Two round openings at a measuring arm's elbow give access to its bearings, optical disc and leads. Each needs a lid.

- The opening is a 50 mm bore in a flat face, with a 0.5 mm chamfer at its mouth; the hub around it is 58 mm across, and a 2 mm radius on its edge leaves the face flat to 54 mm. Within 3 mm of its wall, the bore is free of other parts for at least 4 mm below the face.
- Leads cross the opening and stand up to 2.2 mm above the face. They must not be pinched.
- Dust must stay out of the optics.
- A technician removes the lid by hand, without tools, and it must not fall off when the arm is turned over.
- Users' hands and sleeves brush past it. The only loads are knocks and the pull of removal.
- 400 a year.

A lid that seals, holds itself and pulls off by hand suggests an O-ring on a plug. The cap is turned from 6061-T6; every surface is round, so a lathe makes all of it.

The plug is 49.9 mm across and 4 mm long. Its groove is 2 mm wide with a 47.6 mm root, which leaves 1.2 mm to the bore wall. A 1.5 mm cord is squeezed by 0.3 mm, a fifth of its thickness. That seals against dust and gives the grip that holds the cap.

The lid is 55 mm across and stands 4 mm above the face. Its inside is hollowed to 45 mm, up to 2.5 mm above the face, so the leads have 0.3 mm to spare. The skin over them is 1.5 mm, and 1.3 mm remains behind the groove. A 2 mm radius on the rim keeps it from catching sleeves.

With a plain rim and a dry ring, the cap would be too hard to pull off by hand. Squeezed by a fifth, a ring of 70 Shore rubber presses on the bore with about 1 N per millimetre, 150 N in all. Dry, at a friction of 0.5, it would hold with some 75 N, and fingertips would find only 2 mm of smooth, straight side. So the lid has a step under its rim for fingernails, 1 mm high and 1 mm deep, turned with the rest. The step's lip is rounded by 0.2 mm, as hands brush past it, and the lid still rests on the face from the bore's chamfer, at 51 mm, out to 53 mm. The ring gets a smear of grease each time the lid is fitted, which at a friction of 0.15 brings the pull down to about 23 N.

The model, in CadQuery:

```python
"""Elbow cap."""

import cadquery as cq

EDGE_R = 2
BOND = 0.1
CAP_SPIGOT = 4
CAP_SKIN = 1.5
CORD_GROOVE = (2, 1.2)  # its ring is greased at each fitting
NAIL_STEP, LIP_R = 1, 0.2  # the step under the rim, for fingernails
ELBOW_CAP_D, ELBOW_CAP_T, ELBOW_ROOM = 55, 4, 50

d = ELBOW_CAP_D
height = ELBOW_CAP_T
room = ELBOW_ROOM
edge = EDGE_R

spigot, root, inside, land = room - BOND, room - 2 * CORD_GROOVE[1], room - 5, (CAP_SPIGOT - CORD_GROOVE[0]) / 2

rim = (
    cq.Workplane("XY", origin=(0, 0, NAIL_STEP))
    .circle(d / 2)
    .extrude(height - NAIL_STEP)
    .faces(">Z").edges().fillet(edge)
    .faces("<Z").edges().fillet(LIP_R)
)
step = cq.Workplane("XY").circle(d / 2 - NAIL_STEP).extrude(NAIL_STEP)
plug = (
    cq.Workplane("XY", origin=(0, 0, -CAP_SPIGOT))
    .circle(spigot / 2)
    .extrude(CAP_SPIGOT)
    .faces("<Z").edges().chamfer(0.3)
)
groove = (
    cq.Workplane("XY", origin=(0, 0, land - CAP_SPIGOT))
    .circle(d / 2)
    .circle(root / 2)
    .extrude(CORD_GROOVE[0])
)
hollow = (
    cq.Workplane("XY", origin=(0, 0, -CAP_SPIGOT))
    .circle(inside / 2)
    .extrude(CAP_SPIGOT + height - CAP_SKIN)
)
lid = rim.union(step).union(plug).cut(groove).cut(hollow)

result = lid
```
